The body of our mobile robot cell is a steel tube frame. This panel closes the longer bay on each flank, over cables, the 230 V mains lead among them, and one person takes it off for service. Its screws earth it to the frame.

y runs from the console's back face along the body, z up from the chassis rail's top.
- Uprights with flat outer faces carry M4 threads at y = 18 and 716, each at z = 50 and 430.
- The neighbouring panel starts at y = 726.5. A deck bar lies at z = 525 and above.
- Foot brackets stand on the rail, 8 mm outside the uprights' faces.
- A bought grip with M6 threads 120 mm apart goes on the outside, near the top.

The same piece must fit left and right. Halls are dusty and sometimes mopped. 40 a year.

One person lifts this off, so weight counts. In 3 mm aluminium 5052 the panel weighs about 3 kg; steel of that thickness would be near 9. Three millimetres also leaves 5 mm to the foot brackets.

It is a flat sheet, 722.5 x 521 mm, with no folds. Flat, it can be turned over, and so one piece serves both flanks. For the same reason the holes are plain, and the edges are broken by 0.3 mm on both faces.

The outline leaves 1 mm to the console, 3 mm to the next panel and to the rail, and 1 mm under the deck bar, so it goes in without scraping paint.

Four 4.5 mm holes take the M4 screws. Two 6.6 mm holes hold the grip, 64 mm below the top edge and toward the middle of the body.

Laser cutting and powder coating finish it. But powder insulates, and coated all over this panel has no sure earth, with a 230 V lead behind it. So the M4 hole at y = 18, z = 430 is masked before coating, 10 mm across and on both faces, as either may lie outward. Its screw gets a toothed washer under the head, which bites into the bare aluminium. The screw's thread has to be bare too, so the frame's designer is asked to plug that M4 thread in the upright, on each flank, while the frame is painted.

The model, in OpenSCAD:

```openscad
// Long side panel, drawn flat: x is the brief's y less 705, y is the brief's z plus 130 (the height over the floor), and z is the thickness.

$fn = 96;

DECK_Z = 700;
CLEAR = [[2.5, 2.9], [3, 3.4], [4, 4.5], [5, 5.5], [6, 6.6], [8, 9], [10, 11]];
EDGE_BREAK = 0.3;  // laser-cut and sawn edges that a hand meets are brushed off to this, on both faces
SHEET = 2;
TUBE = 40;
PANEL_BOLT = 4;
CONSOLE_BACK = -705;
HANDLE_SPAN = 120;
BODY_END = -CONSOLE_BACK + SHEET;
DECK_T = 20;
EDGE_T = 25;
RAIL = [100, 60];
RAIL_Z = 100;
RAIL_TOP = RAIL_Z + RAIL[1] / 2;
BODY_TOP = DECK_Z - DECK_T - EDGE_T;
PANEL_SEAM = 20;
SEAM_BOLT = 9;
PANEL_BOLT_Z = [180, 560];
PANEL_HANDLE = [120, 590];
SIDE_T = 3;
CORNER_R = 2;
eps = 0.01;

// Through holes of one diameter at their places.
module holes(d, places, thickness)
    for (p = places)
        translate([p[0], p[1], -eps])
            cylinder(d = d, h = thickness + 2 * eps);

// A sheet with rounded corners and broken edges.
module panel(x0, x1, y0, y1, thickness = SHEET)
    hull()
        for (x = [x0 + CORNER_R, x1 - CORNER_R], y = [y0 + CORNER_R, y1 - CORNER_R])
            translate([x, y, 0]) {
                cylinder(r = CORNER_R - EDGE_BREAK, h = thickness);
                translate([0, 0, EDGE_BREAK])
                    cylinder(r = CORNER_R, h = thickness - 2 * EDGE_BREAK);
            }

// from, to, and on which side of the seam
start = -BODY_END + SHEET + 1;
end = PANEL_SEAM - 1.5;
way = -1;

bolts = [for (y = [way * (BODY_END - TUBE / 2), PANEL_SEAM + SEAM_BOLT * way], z = PANEL_BOLT_Z) [y, z]];
handle = [for (k = [-1, 1]) [PANEL_SEAM + way * PANEL_HANDLE[0] + k * HANDLE_SPAN / 2, PANEL_HANDLE[1]]];

// Before powder coating, the M4 hole at (-687, 560) is masked 10 across on both faces: its screw, on a toothed washer, earths the panel
difference() {
    panel(start, end, RAIL_TOP + 3, BODY_TOP - 1, SIDE_T);
    holes(lookup(PANEL_BOLT, CLEAR), bolts, SIDE_T);
    holes(lookup(6, CLEAR), handle, SIDE_T);
}
```
